- One cheek of the yoke that holds a tractor's top link; two per machine, 3,000 a year.
- Datum: the centre of a 50.8 mm square mast at its foot. The mast is 302 mm high, and braces occupy its sides up to 245 mm.
- The cheek is welded to the mast's side.
- Pin centre: 105 mm ahead and 392 mm up. The pin is 19 mm in diameter and the hole may be 19.3 to 19.5 mm.
- The two cheeks must be 52 mm apart at the pin, for a 51 mm wide link.
- The pair takes 2,600 N forward, half on each.
- A second, lower pin position is wanted.
- Pins are changed by hand, in the open.

From a root 267 mm up the mast, the pin lies along a line at 50 degrees. A straight plate along that line reaches it without a bend and clears the braces by nearly 6 mm.

The plate is 8 mm S355, 190 mm long and 50.8 mm wide. Where it leaves the mast, the pull across it bends it by about 1,000 N × 124 mm = 124 Nm, or 36 MPa.

The pin hole is 163 mm from the root, with 27 mm from its centre to the end. The second hole is 51 mm lower down the plate. Both are 19.5 mm.

The mast is 1.2 mm narrower than the yoke, so each plate is splayed by 0.2 degrees against a spacing block. Welding would shift finished holes, so the laser cuts only pilots and the pair is drilled in line afterwards. The front corners are rounded to 6 mm.

The part in FreeCAD (millimetres):

```python
"""Link plate, laid flat. The pair is drilled in line after welding.

x runs along the plate from its root, which lies on the mast's centre line, 267 mm above the foot.
"""

import FreeCAD as App
import Part
from FreeCAD import Vector

TUBE = 50.8
PLATE_T = 8
LINK_L = 190
LINK_CORNER = 6
TOP_HOLES_AT = (112, 163)
TOP_HOLE = 19.5

plate = Part.makeBox(LINK_L, TUBE, PLATE_T, Vector(0, -TUBE / 2, 0))
corners = [
    e
    for e in plate.Edges
    if e.BoundBox.ZLength > PLATE_T / 2 and e.CenterOfMass.x > LINK_L / 2
]
plate = plate.makeFillet(LINK_CORNER, corners)

holes = [Part.makeCylinder(TOP_HOLE / 2, PLATE_T, Vector(x, 0, 0)) for x in TOP_HOLES_AT]

result = plate.cut(holes)
Part.show(result)
```
